Loader tracks hang on three closed box-tube uprights with 4 mm walls, which are too thin for good M8 threads. Design a reinforcement that goes inside, behind the front wall. One design should serve all three uprights.

Each upright takes four pairs of M8 screws on one vertical line. The lower screws are 419 mm apart, and each upper screw is 88 mm above its lower one. Behind the upright's front face the lower screws reach 8 mm and the upper ones 10 mm. The pull on an upper screw is at most 650 N x 260 mm / 102 mm = 1,660 N.

The narrowest upright is 52 mm wide inside and ends 11 mm below the lowest screw. In one upright, cables enter through 22 mm holes, 54 mm above each lower screw, and must not chafe on your part.

Nobody can reach inside once the frame is welded. Yearly quantity: 60.

Eight loose nuts could neither be held nor replaced inside a closed tube, so one long bar carries all eight threads. It is laser cut from S235, which welds to the uprights.

At 6 mm thick it makes 10 mm of steel with the wall. The lower screws then hold over 8 mm, one full diameter, and the upper ones over 10 mm. The threads are cut after the bar is welded in, through wall and bar together, so they run on without a step.

The bar is 44 mm wide, which leaves 4 mm each side in the narrowest upright. It runs 10 mm past the end screws and is 1,365 mm long, so it stops 1 mm inside that upright's lower end.

Four 32 mm holes surround the 22 mm cable openings with 5 mm to spare, so a cable bends clear of the bar's edge. Between each of them and the lower screw the bar stays solid, and there it is plug welded through the wall.

CAD program (OpenSCAD, mm):

```openscad
// Nut bar.

$fn = 96;

LEVELS = 4;
LEVEL_PITCH = 419;
LOWEST_AXIS = 708;
AXES = [for (k = [0 : LEVELS - 1]) LOWEST_AXIS + k * LEVEL_PITCH];
TRACK_DROP = 182;
HANGER_BOLTS = [-24, 64];
NUT_BAR_W = 44;
NUT_BAR_T = 6;
NUT_BAR_END = 10;
NUT_BAR_WAY = 32;
CABLE_UP = 30;
eps = 0.01;

HANGER_BOLT_ZS = [for (z = AXES, up = HANGER_BOLTS) z - TRACK_DROP + up];
HANGER_WAY_ZS = [for (z = AXES) z - TRACK_DROP + CABLE_UP];

// Cylinders along y through the bar's thickness, at the heights zs.
module holes(d, zs) {
    for (z = zs)
        translate([0, -eps, z])
            rotate([-90, 0, 0])
                cylinder(d = d, h = NUT_BAR_T + 2 * eps);
}

// Plug welded inside an upright, where it backs the front wall and lengthens the threads for the tracks' screws.
// z is the height above the floor, with the lowest screw at z = 502; y = 0 is the wall's inner face, and x = 0 the line of the screws.
module bar() {
    bottom = HANGER_BOLT_ZS[0] - NUT_BAR_END;
    top = HANGER_BOLT_ZS[len(HANGER_BOLT_ZS) - 1] + NUT_BAR_END;

    difference() {
        translate([-NUT_BAR_W / 2, 0, bottom])
            cube([NUT_BAR_W, NUT_BAR_T, top - bottom]);
        holes(8, HANGER_BOLT_ZS);
        holes(NUT_BAR_WAY, HANGER_WAY_ZS);
    }
}

bar();
```
